Every rotor of this servo motor is balanced on a machine that drills metal away at both ends. The magnets and core must not be drilled, so each end needs a piece that can be.
- It sits on a 22.04 mm shaft seat, against the end of the core, and must not turn or creep at 6,000 rpm.
- The core is 37 mm across. Magnets round it reach from 37.1 to 42.4 mm in diameter and end almost level with it; the piece should also stop them endwise.
- The rotor passes through a 44 mm stator bore at assembly.
- Up to 15 g mm must be removable at each end.
- It must not lead the magnets' flux away.
- 20,000 a year.

A steel plate would short the magnets' ends, and aluminium is so light that the holes would grow large. Brass is non-magnetic, dense and drills cleanly, so the plate is a plain ring stamped from brass strip.

It is 3 mm thick and 41 mm across. A flat-bottomed hole 5 mm wide and 2.5 mm deep at a radius of 17 mm removes about 0.42 g, or 7 g mm, so three holes side by side cover the 15 g mm. The balancing machine needs a flat-ended cutter for them, which leaves 0.5 mm of brass: an ordinary drill's point reaches 1.5 mm further, through the plate and into the core.

The diameter stays under the magnets' 42.4 mm, so the plate never touches the stator bore as the rotor goes in, yet it covers about 2 mm of the magnets' 2.7 mm and stops them endwise. The bore is reamed to 22.0 mm after stamping, for a press fit of 0.04 mm.

The part in CadQuery (millimetres):

```python
"""Balance plate."""

import cadquery as cq

CORE_BORE = 22
PLATE_D, PLATE_T = 41, 3.04

# Each rotor is balanced by drilling into its two plates; those holes differ from one to the next and are left out
result = (
    cq.Workplane("XY")
    .circle(PLATE_D / 2)
    .circle(CORE_BORE / 2)
    .extrude(PLATE_T)
)
```
